A toothed belt in a robot's arm is tensioned by two rollers that press on its back, one on each side of the arm's centreline. Each roller needs an adjustable carrier.

Datum: the arm's centreline and the floor of a shallow bed, 28.6 mm wide across the direction of adjustment and 1.5 mm deep. The roller turns on an M5 stud, 29 mm from the centreline at mid travel, and must move 2.5 mm either way. The stud is self-clinching, of hardened stainless steel: its ribbed head is pressed flush into the carrier's underside. Its sleeve starts 3.5 mm above the bed's floor, on a 0.5 mm shim; the belt's middle is at 9.5 mm. The bed has two M4 threads for each carrier, 16 mm apart and 11 mm from the centreline. It ends 39.3 mm out, and the other carrier begins at the centreline.

The belt pushes the roller outward with about 150 N. Clean-room air. 400 a year.

A flat plate with two slots is enough, laser-cut from 3 mm stainless 304; with the shim it brings the roller to its height. At 28 mm wide it is guided by the bed's sides, so it can hardly twist while the belt is being set.

The stud's hole is reamed to 5 mm. The slots are 4.5 mm wide with 5 mm of travel, 8 mm to either side of the stud's line, so the belt's push passes midway between the screws.

The push acts 8 mm above the plate's middle: 150 N x 8 mm = 1.2 N m. Across the slots 19 mm of width remains, which gives about 42 MPa.

The plate ends 7.5 mm outside the stud and 26 mm inside it. At the travel's limits it stays within the bed and 0.5 mm short of the centreline. The outer corners are cut off at an angle.

CAD program (OpenSCAD, mm):

```openscad
// Elbow idler slide.
// Sets an idler against the elbow belt's back; its stud stands at the origin,
// and the belt's push passes midway between the two slots

$fn = 96;

CLEAR_M4 = 4.5;
IDLER_BORE = 5;
// the idler at mid travel, and its two screws
ARM_IDLER_AT = [96, 29];
ARM_SLIDE_Y = 11;
ARM_SLIDE_PITCH = 16;
ARM_SLIDE_TRAVEL = 5;
ARM_SLIDE_W = 28;
ARM_SLIDE_T = 3;
ARM_SLIDE_NOSE = 7.5;
ARM_SLIDE_TAIL = 8;
CORNER_R = 3;
eps = 0.01;

module slot(travel, d) {
    hull()
        for (y = [-travel / 2, travel / 2])
            translate([0, y])
                circle(d = d);
}

module outline(half, nose, tail) {
    offset(r = CORNER_R)
        offset(delta = -CORNER_R)
            polygon([
                [half, tail], [half, 0], [half - nose, nose],
                [nose - half, nose], [-half, 0], [-half, tail]
            ]);
}

module elbow_idler_slide() {
    slots = ARM_SLIDE_Y - ARM_IDLER_AT[1];

    difference() {
        linear_extrude(ARM_SLIDE_T)
            difference() {
                outline(ARM_SLIDE_W / 2, ARM_SLIDE_NOSE, slots - ARM_SLIDE_TAIL);
                for (x = [-ARM_SLIDE_PITCH / 2, ARM_SLIDE_PITCH / 2])
                    translate([x, slots])
                        slot(ARM_SLIDE_TRAVEL, CLEAR_M4);
            }
        translate([0, 0, -eps])
            cylinder(d = IDLER_BORE, h = ARM_SLIDE_T + 2 * eps);
    }
}

elbow_idler_slide();
```
